A harvester's conveyor belt carries cut leaves between two fences. The belt can't touch a fence, and leaves would fall through the space left. This part closes it on one side and supports the belt's edge.

Datums: the side plate's inner face, the nose roller's axis, and the tops of the bed tubes.
- Belt: 1,200 mm wide and 1.3 mm thick. Its edge runs 17 mm from the plate, and its underside 8 mm above the tubes.
- Fence: 1.2 mm thick, against the plate. Its foot is 9 mm above the tubes.
- Four aluminium bed tubes, 25 mm wide with 2 mm walls, lie at 120, 470, 820 and 1,170 mm. They may be drilled.
- Rollers: 38 mm across at 0, 80 mm across at 1,350 mm. The upper one is 78 mm across at the belt's edges, and moves 10 mm either way to tension the belt.
- Food contact, washing, temperature changes of 30 K.
- 50 a year.

The belt slides on this strip all day and leaves touch it, so it is HDPE: slippery, washable and safe with food. Sawn strip stock of 50 x 8 mm needs only two fixing holes.

The 8 mm brings its top level with the belt's underside. Its outer edge stands 0.5 mm off the plate and reaches just under the fence's foot, leaving a 1 mm slit there. The inner 33.5 mm lies under the belt. From 22 to 1,310 mm it fills the run between the rollers and touches neither: with the upper roller at its lowest and the strip's end 6.4 mm further up in the heat, 1 mm is left.

HDPE grows a lot: 1,050 mm between the end tubes x 0.00018 x 30 K = 5.7 mm. So a countersunk hole fixes the strip at the lowest tube, and a countersunk slot at the highest lets it move 6 mm each way. Screwed tight at both ends, it would buckle up into the belt. The screws are countersunk tapping screws ISO 7050 ST4.2, whose heads are up to 2.6 mm high. Countersinks of 8.6 mm would take only (8.6 - 4.2) / 2 = 2.2 mm of that, and a head could stand 0.4 mm proud and wear the belt. So both countersinks are 10.4 mm wide: they take (10.4 - 4.2) / 2 = 3.1 mm, which sinks the heads by 0.5 mm. The upper screw is then turned back an eighth of a turn, 0.2 mm, so that the strip can slide; its head still lies 0.3 mm deep.

CAD program (build123d, mm):

```python
"""Edge strip. The belt's edge slides on it; the rest is the dark ledge at the fence's foot.

z runs up the belt from the strip's lower end, 22 mm from the nose roller's axis. The belt slides on the face at y = -4.
"""

from build123d import *

CLEAR = {3: 3.4, 4: 4.5, 5: 5.5, 6: 6.6, 8: 9, 10: 11}
BED_TUBES = range(120, 1200, 350)
STRIP_T = 8
EDGE_W, EDGE_FROM, EDGE_TO = 50, 22, 1310  # the edge strips close the gap between belt and fences
STRIP_SCREWS, STRIP_GROWTH = (BED_TUBES[0], BED_TUBES[-1]), 6  # the upper screw lets the strip grow or shrink with 30 K
UP = (Align.CENTER, Align.CENTER, Align.MIN)
CUT = Mode.SUBTRACT


def facing(origin, z_dir, x_dir):
    return Location(Plane(origin=origin, x_dir=x_dir, z_dir=z_dir))


STRIP_SINK = 10.4  # sinks the heads of ISO 7050 ST4.2 screws 0.5 mm below the belt


def strip_slot(width, start):
    """On the face that the belt slides on."""
    return Plane.XZ.offset(STRIP_T / 2) * Pos(0, STRIP_SCREWS[1] - start) * SlotCenterToCenter(2 * STRIP_GROWTH, width, rotation=90, mode=Mode.PRIVATE)


width = EDGE_W
start = EDGE_FROM
end = EDGE_TO

slot, sink = strip_slot(CLEAR[4], start), strip_slot(STRIP_SINK, start)
with BuildPart() as part:
    Box(width, STRIP_T, end - start, align=UP)
    with Locations(facing((0, -STRIP_T / 2, STRIP_SCREWS[0] - start), (0, -1, 0), (1, 0, 0))):
        CounterSinkHole(CLEAR[4] / 2, STRIP_SINK / 2, counter_sink_angle=90)
    extrude(slot, amount=-STRIP_T, mode=CUT)
    extrude(sink, amount=-STRIP_SINK / 3, taper=45, mode=CUT)

result = part.part
```
